Each straight slide of a spraying machine has a ball screw whose axis lies 31 mm above a flat seat. One part must hold the screw's fixed end and its motor in line. Measured from the screw's shoulder, two 12 × 28 × 8 mm angular contact bearings sit behind it, followed by a lock nut and a coupling 30 mm across and 33 mm long. The motor's face is 80 mm back, with a 50 mm pilot and four M5 screws on a 70 mm circle. A 50 mm square cap clamps the bearings with four M4 screws on a 37 mm circle. Peak thrust is 2.1 kN; 180 are needed a year.

Bearings and motor need two parallel walls with the coupling between them. I mill both walls and a 12 mm floor from one aluminium 6061 bar, 62 mm wide and high. The gap is open above and at the sides, so a key reaches the coupling's clamp screws.

The bearing wall is 19.5 mm thick. At its root the thrust gives 2,100 × 19 / 3,930 = 10 MPa. Its 28 mm bore is 15.5 mm deep, so the 16 mm bearing pair stands 0.5 mm proud and the cap always clamps it.

Four M5 screws pass through the floor between the walls. Tipping loads each by about 530 N at most. The two seats are cut from opposite ends, and the coupling takes up their small misalignment.

CAD program (build123d, mm):

```python
"""Screw mount. Holds the fixed bearings and the motor in line; their seats face apart, and the coupling takes up the 0.05 that two set-ups leave."""

import math
from build123d import *

UP = (0, 0, 1)
LEFT = (-1, 0, 0)
RIGHT = (1, 0, 0)
LOW = (Align.CENTER, Align.CENTER, Align.MIN)
BOTH = (-1, 1)
CORNERS = [(-1, -1), (1, -1), (1, 1), (-1, 1)]
PITCH = {3: 0.5, 4: 0.7, 5: 0.8, 6: 1, 8: 1.25, 16: 2}
CLEAR = {3: 3.4, 4: 4.5, 5: 5.5, 6: 6.6, 8: 9, 16: 17.5}
LEAD_IN = 0.5
AXIS_H = 31
MOUNT_L, MOUNT_W, MOUNT_FLOOR, BEARING_WALL, MOTOR_WALL = 80, 62, 12, 20, 14
MOUNT_SCREWS = [(x, s * 20) for x in (-30, -56) for s in BOTH]
CAP_PCD = 37
CAP_BORE = 22
CAP_GAP = 0.5
CAP_SCREWS = [p for s in BOTH for p in ((s * CAP_PCD / 2, 0), (0, s * CAP_PCD / 2))]  # level with the axis, and straight above and below it; at the end of travel the heads of the ball nut's screws pass between them
COUPLING_D = 30
B7001 = (12, 28, 8)
MOTOR_60 = (60, 50, 70, 5, 14, 30)
PILOT_H = 3


def at(point, way=UP):
    return Plane(point, z_dir=way).location


def square(pitch, middle=(0, 0)):
    """The corners of a square or rectangle of holes."""
    a, b = pitch if isinstance(pitch, tuple) else (pitch, pitch)
    return [(middle[0] + sx * a / 2, middle[1] + sy * b / 2) for sx, sy in CORNERS]


def diagonal(circle, middle=(0, 0)):
    """Four holes on a bolt circle, at 45 degrees."""
    return square(circle / math.sqrt(2), middle)


def moved(points, by):
    return [(x + by[0], y + by[1]) for x, y in points]


def on_x(x, points):
    return [(x, y, z) for y, z in points]


def on_z(z, points):
    return [(x, y, z) for x, y in points]


def span(size, middle=0):
    return middle - size / 2, middle + size / 2


def block(xs, ys, zs, mode=Mode.ADD):
    with Locations((xs[0], ys[0], zs[0])):
        Box(xs[1] - xs[0], ys[1] - ys[0], zs[1] - zs[0], align=Align.MIN, mode=mode)


def boss(points, way, d, length, mode=Mode.ADD):
    with Locations(*[at(p, way) for p in points]):
        Cylinder(d / 2, length, align=LOW, mode=mode)


def drill(points, way, d, depth):
    boss(points, way, d, depth, Mode.SUBTRACT)


def seat(point, way, d, depth):
    """A bore that takes a bearing, seal or pilot, with its lead-in."""
    drill([point], way, d, depth)
    with Locations(at(point, way)):
        Cone(d / 2 + LEAD_IN, d / 2, LEAD_IN, align=LOW, mode=Mode.SUBTRACT)


def tap(points, way, m, depth):
    """Blind threads, drilled three pitches deeper."""
    drill(points, way, m, depth)
    drill(points, way, m - PITCH[m], depth + 3 * PITCH[m])


with BuildPart() as mount:
    block((-MOUNT_L, -CAP_GAP), span(MOUNT_W), (0, 2 * AXIS_H))
    block((MOTOR_WALL - MOUNT_L, -BEARING_WALL), span(MOUNT_W), (MOUNT_FLOOR, 2 * AXIS_H), Mode.SUBTRACT)
    drill(on_z(0, MOUNT_SCREWS), UP, CLEAR[5], MOUNT_FLOOR)
    seat((-CAP_GAP, 0, AXIS_H), LEFT, B7001[1], 2 * B7001[2] - CAP_GAP)
    drill([(0, 0, AXIS_H)], LEFT, CAP_BORE + 1, BEARING_WALL)
    tap(on_x(-CAP_GAP, moved(CAP_SCREWS, (0, AXIS_H))), LEFT, 4, 10)
    seat((-MOUNT_L, 0, AXIS_H), RIGHT, MOTOR_60[1], PILOT_H + 1)
    drill([(-MOUNT_L, 0, AXIS_H)], RIGHT, COUPLING_D + 4, MOTOR_WALL)
    tap(on_x(-MOUNT_L, diagonal(MOTOR_60[2], (0, AXIS_H))), RIGHT, 5, MOTOR_WALL)

result = mount.part
```
